Thin leads run under the wooden floor of a toy car and must not hang down to the ground or drift into the axle. We need something to hold them, at five places per car, 10,000 a year.

The floor's underside is flat and is the only thing to fix to; wood glue is at hand. The leads are PVC, 1 mm in diameter. Up to four pass one place, two at each side of the fixing. Most arrive with their plugs already on, so they can't be threaded through a hole, and pupils push them in with a fingertip after everything else is built. They must come out again when a lead is unplugged for repair. The front axle leaves 4 mm under the floor, and nothing should hang lower than that.

Leads with plugs on need a mouth that is open at the side. I make a small tee, laser-cut from 4 mm plywood so that it has a foot worth gluing: 6 x 4 mm on the floor.

A finger reaches 4 mm out on each side, 0.8 mm below the floor. A 1 mm lead is squeezed by 0.2 mm there. The soft insulation gives, so the wood needn't spring. Four millimetres take two leads side by side.

At the tip the finger's upper edge slopes away and opens the mouth to 1.2 mm, so a fingertip can start the lead. The fingers are 2 mm deep, which brings the whole clip to 2.8 mm under the floor, inside the 4 mm allowed. The lower corners are rounded by 1 mm.

CAD program (build123d, mm):

```python
"""Lead clip. A tee whose foot is glued to the floor at y = 0; the leads are pushed in under its two fingers."""

from build123d import *

THICK_PLY = 4
CORNER = 1  # on the outer corners that a hand meets
TAB_LEAD = 0.4  # how far each finger's upper edge slopes away at its tip
PINCH, LEAD_CLIP_FOOT, LEAD_CLIP_FINGER = 0.8, 6, (4, 2)


def outline(points):
    """A face through points (x, y), rounded where a point has a radius as its third value."""
    if sum(a[0] * b[1] - a[1] * b[0] for a, b in zip(points, points[1:] + points[:1])) < 0:
        points = points[::-1]  # anticlockwise, so that the face looks up
    with BuildSketch(mode=Mode.PRIVATE) as face:
        with BuildLine():
            Polyline(*[p[:2] for p in points], close=True)
        make_face()
        for x, y, radius in (p for p in points if len(p) == 3):
            fillet(face.vertices().sort_by_distance((x, y, 0))[0], radius)
    return face.sketch


def mirrored(points):
    return [(-x, *rest) for x, *rest in reversed(points)]


def both_halves(points):
    return points + mirrored([p for p in points if p[0]])


foot, (reach, depth) = LEAD_CLIP_FOOT / 2, LEAD_CLIP_FINGER
half = [(foot, 0), (foot, -PINCH), (foot + reach - CORNER, -PINCH), (foot + reach, -PINCH - TAB_LEAD), (foot + reach, -PINCH - depth, CORNER)]
with BuildPart() as clip:
    with BuildSketch():
        add(outline(both_halves(half)))
    extrude(amount=THICK_PLY)

result = clip.part
```
